Main housing of a plug-in optical module. Datum: centre plane x 0, stop face y 0 (forward positive), label face z 0; mm.
- Cage 14 x 8.95; section 13.55 x 8.55, rear y -47.5, open opposite the label behind y -37.1, 11.9 wide.
- Two LC plugs: x ±3.125, z 4.75; guides 4.65 to 4.75 square; catch y 7.2, plug nose 8.6 behind it.
- Optics on those axes: necks 3.6, flanges 5.4, y -4.35 to -3.65; foam shield 1.0 ahead; barrels 2.9, to y 1.3.
- Board 11.5 wide, 9.2 behind y -32, z 5.3 to 6.3; edge notches 2.4 x 0.8, y -27. Chip face z 4.4, y -21, 0.45 W.
- Cover: seam z 7.7, nose 9.75; M1.6 screws x ±5.25, y 6.5; 20 degree rear toes to y -36.9.
- Wire handle 0.8: axle y 8.6, z 8.7; legs x ±6.55; soft grip on its bar, closed at y 5.1 to 7.5, z -1.9 to -0.3.
- Slider 4.2 wide, from z 8.3; its return spring 2.2 thick, y 0.85 to 6.85, axis z 8.55.
- Grounding strip 0.15 round the section, y -8.4 to 0.
- Label 10.8 x 36, 0.1 thick, centred at y -27.6.
- 90 N pull through the cover; 200,000 yearly.

The body must guide two plugs within 0.1 mm and still leave room for a handle beside them. From the guide's edge to the handle's leg there is less than 0.7 mm, so the wall is about 0.5 mm. Hot-chamber zinc casting fills that, and the yearly number carries a tool with slides. Nickel plating gives a conducting surface.

One slide cores both bays, 4.69 mm square and opening at only 0.1 degree to stay inside the band. The optics drop into half-round saddles bored 3.62 mm, before and behind the flange, with a groove between for flange and foam.

The board rests on side ledges at z 5.3. Two keys enter its notches with 0.1 mm of play. Under the chip stands a pedestal with a pocket, whose floor at z 2.85 leaves 1.55 mm for a soft heat pad.

At the rear, skirts hook over the cover's toes; side slides form these undercuts. The screw holes are cored 1.45 mm for thread-forming screws. A shallow recess takes the grounding strip.

CAD program (build123d, mm):

```python
"""Body."""

from math import cos, radians, tan
from build123d import *

WIDTH, HEIGHT, REAR = 13.55, 8.55, -47.5
OPENING_Y, INSIDE_W = -37.1, 11.95
EDGE_R, INSIDE_R, DRAFT = 0.3, 0.4, 0.6
PLAY = 0.1  # a side, in the fits of the castings
SHOULDER_Z, SKIRT_Y, SKIRT_END, SKIRT_CHAMFER = 3.1, -35.9, -47.2, 1.5
WELL_W, WELL_Y, WELL_Z, WELL_R = 10.4, -46.5, 1.0, 1.0
PILLAR_Z = 6.3
SEAM_Z, ROOF_T, BULKHEAD_T, ROOM_W = 7.7, 1.5, 1.0, 12.0
TOE_L = 1.0
TOE_T = 0.7
TOE_SLOPE = 20
TOE_GAP = 0.2
TOE_Y, TOE_Z, HEEL_Y = SKIRT_Y - TOE_L, SEAM_Z - TOE_L * tan(radians(TOE_SLOPE)), SKIRT_Y + TOE_T / tan(radians(TOE_SLOPE))
NOSE_W = 13.7
NOSE_TOP = -0.2
NOSE_Z = 10.4
NOSE_SEAM_Z = 9.75
STEP_T = 0.75
NOSE_Y, CHEEK_Y, FACE_Y, BROW_Y = 10.4, 8.2, 9.7, 8.4
FRONT_W, TAB_W, TAB_Z, APRON_Z, BROW_Z, SILL = 12.0, 10.6, 7.8, 6.0, 1.0, 0.25
KEEL_W = 0.3
BUMP_W = 0.9
BRACE_W, BRACE_Z, SLAB_W, SLAB_Y = 7.3, 8.8, 11.8, 4.6
BUMP_R = 0.7  # squeezes the grip by 0.45, more than wire and casting stray
PORT_X, PORT, PORT_R, PORT_DRAFT, AXIS_Z = 6.25 / 2, 4.69, 0.25, 0.1, 4.75
RIB_GAP, RIB_T, RIB_DRAFT, LIP_GAP = 3.45, 0.6, 0.4, 2.65
EAR_Z = 0.4  # the catch lips are 0.6 thick, so that they fill
CATCH_Y, CATCH_WINDOW_L, EAR_END_Y = 7.2, 2.4, 0.8
BAY_END_Y = CATCH_Y - 8.75
BARREL_D = 2.9
BARREL_TIP_Y = 1.3
FLOOR_Z, RIB_Z = AXIS_Z + PORT / 2, AXIS_Z - PORT / 2 - RIB_T
SADDLE_D = 3.62
SADDLE_T = 1.1
SADDLE_LEAD = 0.2
CAP_W = 11.2
GASKET_T = 1.0
FLANGE_T = 0.7
HEADER_Y = -9.0
WALL_Y = BAY_END_Y - SADDLE_T
NECK_Y = WALL_Y - GASKET_T - FLANGE_T
CARD_W = 9.2
CARD_T = 1.0
CARD_Z = HEIGHT - 2.25
BOARD_W = 11.5
NOTCH_Y, NOTCH_L, NOTCH_DEPTH, NOTCH_R, KEY_LEAD = -27.0, 2.4, 0.8, 0.5, 0.3
LEDGE_W = 0.7
LEDGE_Y = -13.6
SILL_RELIEF = 0.4
CHIP_Y = -21.0
PAD = 4.5
PAD_R = 0.5
PAD_RIM = 0.5
PEDESTAL = 6.5
PEDESTAL_Z = 2.85
WIRE = 0.8
LEG_L = 6.5
KINK = 30
AXLE_Y, AXLE_Z = CHEEK_Y + WIRE / 2, 8.7
CRANK_LEAN = 28
SWING = 95  # the axle's play adds up to 5 under a finger
GROOVE_W, GROOVE_Y = WIRE + 2 * PLAY, AXLE_Y - PLAY / 2  # the spring keeps the axle on the groove's front wall
CHANNEL_W = 4.4
CHANNEL_Z = 8.25
SLOT_Y = -1.2
PRONG_GAP = 2.4
WEB_Z = 9.1
WINDOW_W = 4.1
WINDOW_Y = 9.9
STOP_W = 0.8
STOP_Y = 7.0
SPRING_D = 2.2
SEAT_Y = 0.85
SEAT_T = 0.7
SPRING_Z = NOSE_SEAM_Z - PLAY - SPRING_D / 2
SCREW_X = 5.25
SCREW_Y = 6.5
SCREW_D = 1.6
PILOT_D = 1.45
PILOT_DEPTH = 2.15
STRIP = 0.15
COLLAR_R, COLLAR_RECESS, COLLAR_Y, COLLAR_GAP = 4 * STRIP, STRIP + PLAY / 4, -8.4, 6.6
LUG_X = 5.45
LUG_W = 1.4
LUG_Y = -5.9
LUG_L = 1.4
FINGER_Y = -3.4
FINGER_ROOM = 0.2
COLLAR_W, COLLAR_H = WIDTH - 2 * COLLAR_RECESS, HEIGHT - 2 * COLLAR_RECESS
LABEL_W = 10.8
LABEL_L = 36.0
LABEL_Y = -27.6
LABEL_R = 0.8
LABEL_MARGIN = 0.3
LABEL_RECESS = 0.15
CUT, HANGING = Mode.SUBTRACT, (Align.CENTER, Align.CENTER, Align.MAX)


def span(middle, length):
    return middle - length / 2, middle + length / 2


def pad(width, ys, zs, x=0, r=0, draft=0, root=0, mode=Mode.ADD):
    """A rectangle sketched at zs[0] and extruded to zs[1], its lowest edges rounded by root; one each side if x is given."""
    with BuildPart() as feature:
        with BuildSketch(Plane.XY.offset(zs[0])):
            with Locations(*[(at, sum(ys) / 2) for at in {x, -x}]):
                RectangleRounded(width, abs(ys[1] - ys[0]), r) if r else Rectangle(width, abs(ys[1] - ys[0]))
        extrude(amount=zs[1] - zs[0], taper=draft)
        if root:
            fillet(feature.edges().group_by(Axis.Z)[0], root)
    add(feature.part, mode=mode)


def across(width, points, x=0, mode=Mode.ADD):
    """A side profile of (y, z) points extruded across the module; one each side if x is given."""
    with BuildSketch(*[Plane.YZ.offset(at - width / 2) for at in {x, -x}]) as side:
        Polygon(*points, align=None)
    extrude(side.sketch, width, dir=(1, 0, 0), mode=mode)


def bore(diameter, ys, z, xs):
    """Round cuts along the module."""
    with Locations(*[Location((x, sum(ys) / 2, z), (90, 0, 0)) for x in xs]):
        Cylinder(diameter / 2, ys[1] - ys[0], mode=CUT)


def collar_seat(face_z, inward):
    """The recess round both castings in which the collar lies, deeper toward the fingers' tips, and the two lugs on one face."""
    ys = COLLAR_Y - 2 * PLAY, 0
    with BuildPart() as recess:
        pad(WIDTH + 1, ys, span(HEIGHT / 2, HEIGHT + 1))
        for y, room in (ys[0], 0), (FINGER_Y, 0), (0, FINGER_ROOM):
            with BuildSketch(Plane.XZ.offset(-y)):
                with Locations((0, HEIGHT / 2)):
                    RectangleRounded(COLLAR_W - 2 * room, COLLAR_H - 2 * room, COLLAR_R)
        loft(ruled=True, mode=CUT)
        pad(COLLAR_GAP - 4 * PLAY, ys, span(HEIGHT, 2), mode=CUT)
    add(recess.part, mode=CUT)
    pad(LUG_W, span(LUG_Y, LUG_L), (face_z + inward * COLLAR_R, face_z), x=LUG_X, r=0.2)


def bay_cores():
    """The room of both LC plugs: square bay, gap between the ribs, channel of the latch ears."""
    with BuildPart() as cores:
        for width, zs, ys, r, draft in ((PORT, span(AXIS_Z, PORT), (BAY_END_Y, NOSE_Y), PORT_R, -PORT_DRAFT),
                                        (RIB_GAP, (RIB_Z - PLAY, AXIS_Z), (BAY_END_Y, NOSE_Y), 0, -RIB_DRAFT),
                                        (PORT, (EAR_Z, RIB_Z), (NOSE_Y, EAR_END_Y), 0, RIB_DRAFT)):
            with BuildSketch(Plane.XZ.offset(-ys[0])):
                with Locations(*[(x, sum(zs) / 2) for x in (-PORT_X, PORT_X)]):
                    RectangleRounded(width, zs[1] - zs[0], r) if r else Rectangle(width, zs[1] - zs[0])
            extrude(amount=ys[0] - ys[1], taper=draft)
    return cores.part


def braces(room=0, mode=Mode.ADD):
    """Slab and ribs under the cover's nose, which carry the pull on the latch post to the screws; with room, their pocket."""
    for width, end_y in (SLAB_W, SLAB_Y), (BRACE_W, GROOVE_Y):
        pad(width + 2 * room, (STEP_T - PLAY, end_y + room), (NOSE_SEAM_Z, BRACE_Z - room), draft=2, mode=mode)


hook_y, hook_z, notch_y = TOE_Y - TOE_GAP, TOE_Z - TOE_GAP * tan(radians(TOE_SLOPE)), HEEL_Y + TOE_GAP
ledge_z, bulkhead_y, kink_z = CARD_Z - CARD_T, OPENING_Y + BULKHEAD_T, AXLE_Z - LEG_L + 0.3
saddle_y, gasket_z, key_z = NECK_Y - SADDLE_T, 2 * AXIS_Z - SEAM_Z, CARD_Z - PLAY - KEY_LEAD
crank_slope = radians(90 - SWING + CRANK_LEAN)
stop_z = AXLE_Z - WIRE / 2 / cos(crank_slope) + (AXLE_Y - STOP_Y) * tan(crank_slope)
with BuildPart() as body:
    # channel with its rear skirts, which hook over the cover's toes, and the nose
    across(WIDTH, [(REAR, 0), (0, 0), (0, SEAM_Z), (notch_y, SEAM_Z), (hook_y, hook_z - TOE_T - TOE_GAP), (hook_y, hook_z),
                   (SKIRT_Y, SEAM_Z), (SKIRT_Y, HEIGHT), (SKIRT_END + SKIRT_CHAMFER, HEIGHT), (SKIRT_END + PLAY, HEIGHT - SKIRT_CHAMFER),
                   (SKIRT_END, SHOULDER_Z), (REAR, SHOULDER_Z)])
    across(NOSE_W, [(0, NOSE_TOP), (BROW_Y, NOSE_TOP), (BROW_Y, BROW_Z), (FACE_Y, RIB_Z), (FACE_Y, APRON_Z), (NOSE_Y - SILL, FLOOR_Z),
                    (NOSE_Y, FLOOR_Z + SILL), (NOSE_Y, NOSE_SEAM_Z), (STEP_T + 2 * PLAY, NOSE_SEAM_Z), (STEP_T + 2 * PLAY, SEAM_Z), (0, SEAM_Z)])
    fillet([e for e in body.edges().filter_by(Axis.Y) if e.center().Z < PLAY and abs(e.center().X) > WIDTH / 2 - PLAY], EDGE_R)
    collar_seat(0, 1)
    pad(LABEL_W + 2 * LABEL_MARGIN, span(LABEL_Y, LABEL_L + 2 * LABEL_MARGIN), (0, LABEL_RECESS), r=LABEL_R + LABEL_MARGIN, mode=CUT)
    # room for the host's connector
    pad(INSIDE_W, (REAR - 2, OPENING_Y), (SHOULDER_Z, HEIGHT), r=INSIDE_R, draft=-DRAFT, mode=CUT)
    pad(WELL_W, (WELL_Y, OPENING_Y - PLAY), (WELL_Z, SHOULDER_Z), r=WELL_R, draft=-2, root=INSIDE_R, mode=CUT)
    # rooms of the optics, under the board and over its ledges; bulkhead; keys in the board's notches; seat of the thermal pad
    pad(ROOM_W, (LEDGE_Y, WALL_Y), (SEAM_Z, ROOF_T), r=INSIDE_R + 0.1, draft=DRAFT, root=INSIDE_R, mode=CUT)
    pad(INSIDE_W - 2 * LEDGE_W, (bulkhead_y + PLAY, HEADER_Y), (ROOF_T, ledge_z), r=WELL_R, draft=-1.5, root=INSIDE_R, mode=CUT)
    pad(ROOM_W, (bulkhead_y, HEADER_Y), (SEAM_Z, ledge_z), r=INSIDE_R, draft=DRAFT, mode=CUT)
    pad(INSIDE_W + 2 * PLAY, (OPENING_Y - 1, notch_y), (PILLAR_Z, HEIGHT), mode=CUT)
    pad(CARD_W + 4 * PLAY, (OPENING_Y - 1, bulkhead_y + 1), (ledge_z - SILL_RELIEF, HEIGHT), draft=-1, mode=CUT)
    for z, draft in (ROOF_T, -1), (key_z + KEY_LEAD, 45):
        pad(2 * LEDGE_W, span(NOTCH_Y, NOTCH_L - 2 * PLAY), (key_z, z), x=BOARD_W / 2 - NOTCH_DEPTH + PLAY + LEDGE_W, r=NOTCH_R, draft=draft)
    pad(PEDESTAL, span(CHIP_Y, PEDESTAL), (ROOF_T, PEDESTAL_Z + PAD_RIM), r=WELL_R, draft=3)
    pad(PAD + 3 * PLAY, span(CHIP_Y, PAD + 3 * PLAY), (PEDESTAL_Z, PEDESTAL_Z + PAD_RIM), r=PAD_R, draft=-3, mode=CUT)
    # saddles of the optics with the groove of flange and gasket between them, and slots through which the barrels drop in
    pad(ROOM_W, (NECK_Y, WALL_Y), (SEAM_Z, gasket_z), draft=DRAFT, mode=CUT)
    across(ROOM_W, [(saddle_y, ROOF_T), (saddle_y + PLAY / 2, AXIS_Z - SADDLE_LEAD), (saddle_y + SADDLE_LEAD, AXIS_Z), (NECK_Y - SADDLE_LEAD, AXIS_Z),
                    (NECK_Y - PLAY / 4, AXIS_Z - SADDLE_LEAD), (NECK_Y, gasket_z), (BAY_END_Y, gasket_z), (BAY_END_Y, ROOF_T)])
    pad(CAP_W + 2 * PLAY, (NECK_Y, BAY_END_Y), (AXIS_Z, SEAM_Z), draft=-DRAFT, mode=CUT)
    bore(SADDLE_D, (HEADER_Y, BAY_END_Y), AXIS_Z, (-PORT_X, PORT_X))
    pad(BARREL_D + PLAY, (WALL_Y, BARREL_TIP_Y + PLAY), (AXIS_Z, NOSE_Z), x=PORT_X, draft=-1, mode=CUT)
    # LC bays, and the windows whose front edges catch the plugs' latches
    add(bay_cores(), mode=CUT)
    pad(PORT - PLAY, (CATCH_Y - CATCH_WINDOW_L, CATCH_Y), (NOSE_TOP, EAR_Z + PLAY), x=PORT_X, mode=CUT)
    pad(LIP_GAP, (CATCH_Y, BROW_Y), (NOSE_TOP, EAR_Z + PLAY), x=PORT_X, mode=CUT)
    pad(KEEL_W, (FACE_Y, NOSE_Y - SILL), (APRON_Z, FLOOR_Z))
    # bump behind which the grip clicks, reliefs for the bail's legs, groove of its axle, pocket of its crank
    with Locations(Location((0, BROW_Y - BUMP_R, NOSE_TOP), (0, 90, 0))):
        Cylinder(BUMP_R, BUMP_W)
    across(2, [(GROOVE_Y - GROOVE_W / 2, CHANNEL_Z), (CHEEK_Y, kink_z), (CHEEK_Y - (kink_z - NOSE_TOP) * tan(radians(KINK)), NOSE_TOP),
               (NOSE_Y, NOSE_TOP), (NOSE_Y, CHANNEL_Z)], x=FRONT_W / 2 + 1, mode=CUT)
    pad(2, (CHEEK_Y, NOSE_Y), (TAB_Z, NOSE_Z), x=TAB_W / 2 + 1, mode=CUT)
    pad(NOSE_W, span(GROOVE_Y, GROOVE_W), (CHANNEL_Z, NOSE_Z), mode=CUT)
    across(WINDOW_W, [(AXLE_Y, CHANNEL_Z), (AXLE_Y + WIRE, CHANNEL_Z), (WINDOW_Y - PLAY, NOSE_SEAM_Z), (AXLE_Y, NOSE_SEAM_Z)], mode=CUT)
    # channel of the slider, trough and seat of its spring, stop of the crank, cored holes of the screws
    braces(1.5 * PLAY, CUT)
    pad(CHANNEL_W, (0, AXLE_Y), (CHANNEL_Z, NOSE_Z), mode=CUT)
    pad(2 * PORT_X - BARREL_D - 3 * PLAY, (SLOT_Y + 2 * PLAY, STEP_T + 2 * PLAY), (SEAM_Z, CHANNEL_Z))
    bore(SPRING_D + PLAY, (SEAT_Y, STOP_Y), SPRING_Z - PLAY / 2, [0])
    pad(PRONG_GAP - 3 * PLAY, (SEAT_Y - SEAT_T, SEAT_Y), (CHANNEL_Z, WEB_Z - PLAY))
    across(STOP_W, [(STOP_Y, CHANNEL_Z), (STOP_Y + (stop_z - CHANNEL_Z) / tan(crank_slope), CHANNEL_Z), (STOP_Y, stop_z)])
    with Locations((-SCREW_X, SCREW_Y, NOSE_SEAM_Z), (SCREW_X, SCREW_Y, NOSE_SEAM_Z)):
        Cone(PILOT_D / 2 - 0.04, PILOT_D / 2, PILOT_DEPTH, align=HANGING, mode=CUT)
        Cone(PILOT_D / 2 - PLAY / 2, SCREW_D / 2 + PLAY / 2, 0.2, align=HANGING, mode=CUT)

result = body.part
```
